On a hand-pushed platform lift, upright tubes stand beside the chassis: two guide the screw feet that steady it, and one stores a loose pin. This part holds one such tube to the chassis side, a flat vertical steel face. The tube is 25.4 mm in diameter, with its axis 32 mm out from that face. Measured from the ground, face and tube are both available between 122 and 175 mm at all three places. When the laden machine leans to one side, a foot pushes its tube upward with up to 3.6 kN. The machine works indoors. We need 1,200 a year, all alike.

The gap to bridge is 32 − 12.7 = 19.3 mm, and the load acts 32 mm out from the face, so the part is a short, deep bracket. I make it a flat plate of mild steel S235, 9.53 mm thick, standing on edge between face and tube and welded to both. It is 19.3 mm long and 44 mm high, which fits the 53 mm available and leaves room for the weld to run round its ends.

At the chassis face the moment is 3.6 kN × 32 mm = 115 N·m. The section there has a modulus of 9.53 × 44² / 6 = 3,075 mm³, so the stress is 37 MPa.

A plain rectangle needs only laser cutting. It has no left or right hand, so one piece serves all three places.

The part in CadQuery (millimetres):

```python
"""Sleeve lug, drawn lying flat: x runs out from the chassis face, y is up, and y = 0 sits 148 mm above the ground."""

import cadquery as cq

IN = 25.4
THICK = 9.53
ROUND = IN
HALF = 370
FOOT_Y = 402

result = cq.Workplane("XY").box(
    FOOT_Y - ROUND / 2 - HALF, 44, THICK, centered=(False, True, True)
)
```
